A syringe lies lengthwise in the base of a toy robot arm, and its plunger must stand still while the barrel slides. This piece holds the plunger against a pull of 14 N; another plate behind the thumb disc takes the push. The plunger's axis runs 9.5 mm above the floor. Its neck is 8 mm across, and the thumb disc behind it 16.5 mm. Floor and deck, both 2.5 mm boards, are 30 mm apart, and each has two slots of 11.8 × 2.5 mm, centred 14 mm to either side of the axis. The walls' inner faces stand 29.3 mm from the axis on one side and 23.2 mm on the other. At one end of travel a rack on the barrel strikes its face, 20 mm up, equally hard. The syringe is put in from below, before the deck is lowered onto the floor. Yearly need: 30,000, assembled by children without glue.

The plunger has to drop in from below and then withstand a pull. A plate across the base with a slot open at its lower edge does both. The slot is 8 mm wide, like the neck, and its round top is centred 9.5 mm up, so it also sets the plunger's height. The thumb disc overlaps it by about 4 mm on each side.

I cut the plate from 2.5 mm plywood by laser. It is 52.5 mm wide and fills the space from wall to wall. Two 12 mm tabs go into the floor and two into the deck, where they are longer and stand 3 mm proud.

With 14 N at 9.5 mm up the 30 mm span, the bending moment is about 90 N mm. Beside the slot 44.5 mm of width remains, so the stress is only 2 MPa. The rack's blow gives about the same moment, on the full width.

The part in FreeCAD (millimetres):

```python
"""Plunger bulkhead. Straddles the swivel plunger's neck, in front of its thumb disc.

Drawn flat: x runs across the base from the arm's swivel axis, and y up from the table.
The floor's top is at y = 15.5, and the plunger's axis at (-21.7, 25).
"""

import FreeCAD as App
import Part
from FreeCAD import Vector

BOARD = 2.5  # printed model plywood, for the plates that carry load
SKIN = 2
TAB = 12
TAB_HEAD = 3
TAB_CORNER = 0.8
UP = 90
DOWN = 270
SIDES = (-1, 1)  # near, far
NECK_SPAN = 8
FLOOR_Z, DECK_Z = 13, 45.5  # undersides
FLOOR_TOP = FLOOR_Z + BOARD
FLOOR_HALF, BASE_REAR = 51, 162.5  # from the swivel axis to the inner faces of the near wall and the rear wall
FAR_WALL_PATH = ((-41, 42), (25, 42), (75.5, 2.5), (BASE_REAR, 2.5))
WAIST_Y = FAR_WALL_PATH[-1][1] - SKIN / 2
SWIVEL_Y = -21.7
SWIVEL_Z = 25
BULKHEAD_TABS = 14  # to each side of the syringe


def panel(x0, x1, y0, y1):
    return Part.makeBox(x1 - x0, y1 - y0, BOARD, Vector(x0, y0, -BOARD / 2))


def tab(x, y, toward, length=TAB, reach=BOARD):
    """A tab on the edge at x, y; its rounded corners lead it in."""
    shape = panel(-TAB_CORNER, reach, -length / 2, length / 2)
    corners = [
        e for e in shape.Edges
        if abs(e.CenterOfMass.x - reach) < 1e-6 and abs(e.CenterOfMass.z) < 1e-6
    ]
    shape = shape.makeFillet(TAB_CORNER, corners)
    place = App.Placement(Vector(x, y, 0), App.Rotation(Vector(0, 0, 1), toward))
    return shape.transformed(place.toMatrix())


def neck_slot():
    """An upright slot, open at the bottom and round about the plunger's axis."""
    x0, x1 = SWIVEL_Y - NECK_SPAN / 2, SWIVEL_Y + NECK_SPAN / 2
    z = -BOARD / 2
    a, b = Vector(x0, FLOOR_Z, z), Vector(x1, FLOOR_Z, z)
    c, d = Vector(x1, SWIVEL_Z, z), Vector(x0, SWIVEL_Z, z)
    top = Vector(SWIVEL_Y, SWIVEL_Z + NECK_SPAN / 2, z)
    wire = Part.Wire([
        Part.LineSegment(a, b).toShape(),
        Part.LineSegment(b, c).toShape(),
        Part.Arc(c, top, d).toShape(),
        Part.LineSegment(d, a).toShape(),
    ])
    return Part.Face(wire).extrude(Vector(0, 0, BOARD))


tabs = []
for side in SIDES:
    tabs.append(tab(SWIVEL_Y + side * BULKHEAD_TABS, FLOOR_TOP, DOWN))
    tabs.append(tab(SWIVEL_Y + side * BULKHEAD_TABS, DECK_Z, UP, reach=BOARD + TAB_HEAD))

bulkhead = panel(-FLOOR_HALF, WAIST_Y, FLOOR_TOP, DECK_Z).multiFuse(tabs)
bulkhead = bulkhead.cut(neck_slot()).removeSplitter()

result = bulkhead
Part.show(result)
```
